Behind a clean bench's filter we need a box that two blowers fill from above, at up to 250 Pa, with no way round the filter. Datum: cabinet rear face, underside, mid-width.

Steel walls stand 1,300 mm apart. The filter, 1,260 x 520, enters from the rear and is pressed forward, centred 315 up; its 15 mm gasket follows its edge. Two clamp bars need eight M5 each, 160 apart, 276 above and below its middle. The ceiling's flange lands on the box's front, 158 forward. So does a welded steel rib, 15 to 50 up, behind the lower bar's studs.

Each 5.5 kg blower sits 610 up, 78 forward, 400 off the middle: outlet 250 x 104, flange 312 x 140, M5 at ±142 by ±40. Its two front feet stand on a separate rail, 250 forward. An M5 pressure tap goes midway.

The rear panel, 580 high, takes six M4 252 apart at 14 up and six at 566. The upper back, 1.2 thick, covers the rear from 581 up. 600 a year.

Any seam beside the filter could let dirty air into the work area. So floor, filter seat, blower deck and two rear lips are one sheet, laser-cut and bent four times. Only its ends, at the walls, are seams to caulk. It is 1.2 mm DC01, powder coated.

The seat's opening is 1,220 x 480 mm. That leaves 20 mm of steel along the filter's edge, 5 more than the gasket's width. The fold to the deck, 19 mm from the upper studs, and the ceiling's flange behind them stiffen the seat's upper side. The lower studs stand 39 mm from the floor's fold, so there the welded rib must keep the seat flat.

The deck is 156.8 mm deep, room for the 140 mm blower flanges between its bends. The lips leave 528 mm of height, so the 520 mm filter passes. The lower is 26 mm high; the upper is 56, because it also backs the upper back sheet. Both lie 1.2 mm forward of the datum, which brings that sheet flush.

Too thin to tap, the sheet takes self-clinching studs, standoffs and a nut.

The model, in CadQuery:

```python
"""Plenum. Floor, filter seat and blower deck in one sheet, with two lips for the rear panel.

z = 0 is the room's floor, 665 below the brief's datum. y = 0 is the cabinet's rear face, and forward is -y."""

import cadquery as cq

WIDTH = 1460
WALL = 80
INSIDE = WIDTH - 2 * WALL
BASE, CEILING = 665, 1246
T = 1.2
DECK, SEAT = 1275, -158  # top and front of the plenum
LIP = 26
PANEL_H = CEILING - BASE - 1
FILTER_L = 1260
FILTER_H = 520
FILTER_RIM = 20
FILTER_Z = 980
CLAMP_STUD = 16
CLAMP_PITCH, CLAMP_COUNT = 160, 8  # studs to each bar
DUCT_L = 250
DUCT_W = 104
MOUNT_X = 142
CLINCH = {3: 4.2, 4: 5.4, 5: 6.4, 6: 8.7}  # for self-clinching nuts
STUD = 5  # self-clinching, the largest for this sheet
STANDOFF_D = 7.1
SIDES = (1, -1)  # right, left

REAR = cq.Workplane("XZ", origin=(0, -T, BASE + PANEL_H / 2))
FILTER = cq.Workplane("XZ", origin=(0, SEAT + T, FILTER_Z))
TAP = cq.Workplane("XY", origin=(0, -78, DECK))
DUCTS = [(s * 400, 0) for s in SIDES]
DECK_STUDS = [(x + i * MOUNT_X, y + j * 40) for x, y in DUCTS for i in SIDES for j in SIDES]

# bent sheet, open at both ends
box = (
    cq.Workplane("XY", origin=(0, SEAT, BASE))
    .box(INSIDE, -T - SEAT, DECK - BASE, centered=(True, False, False))
    .edges("|X")
    .fillet(2 * T)
    .faces("<X or >X")
    .shell(-T)
)

# rear opening between the lips
opening_h = CEILING - 1 - BASE - 2 * LIP
opening = cq.Workplane("XY", origin=(0, -T, BASE + LIP)).box(
    INSIDE + 10, 4 * T, opening_h, centered=(True, True, False)
)

filter_cutout = (
    FILTER.rect(FILTER_L - 2 * FILTER_RIM, FILTER_H - 2 * FILTER_RIM)
    .extrude(4)
    .edges("|Y")
    .fillet(3)
)
duct_cutouts = (
    TAP.pushPoints(DUCTS)
    .rect(DUCT_L, DUCT_W)
    .extrude(-4)
    .edges("|Z")
    .fillet(3)
)
box = box.cut(opening).cut(filter_cutout).cut(duct_cutouts)

box = (
    box.copyWorkplane(REAR)
    .rarray(252, PANEL_H - 2 * 14, 6, 2)
    .circle(STANDOFF_D / 2)
    .cutBlind(4)
    .copyWorkplane(FILTER)
    .rarray(CLAMP_PITCH, FILTER_H + 2 * CLAMP_STUD, CLAMP_COUNT, 2)
    .circle(STUD / 2)
    .cutBlind(4)
    .copyWorkplane(TAP)
    .pushPoints(DECK_STUDS)
    .hole(STUD, 4)
    .copyWorkplane(TAP)
    .pushPoints([(0, 0)])
    .hole(CLINCH[5], 4)
)

result = box
```
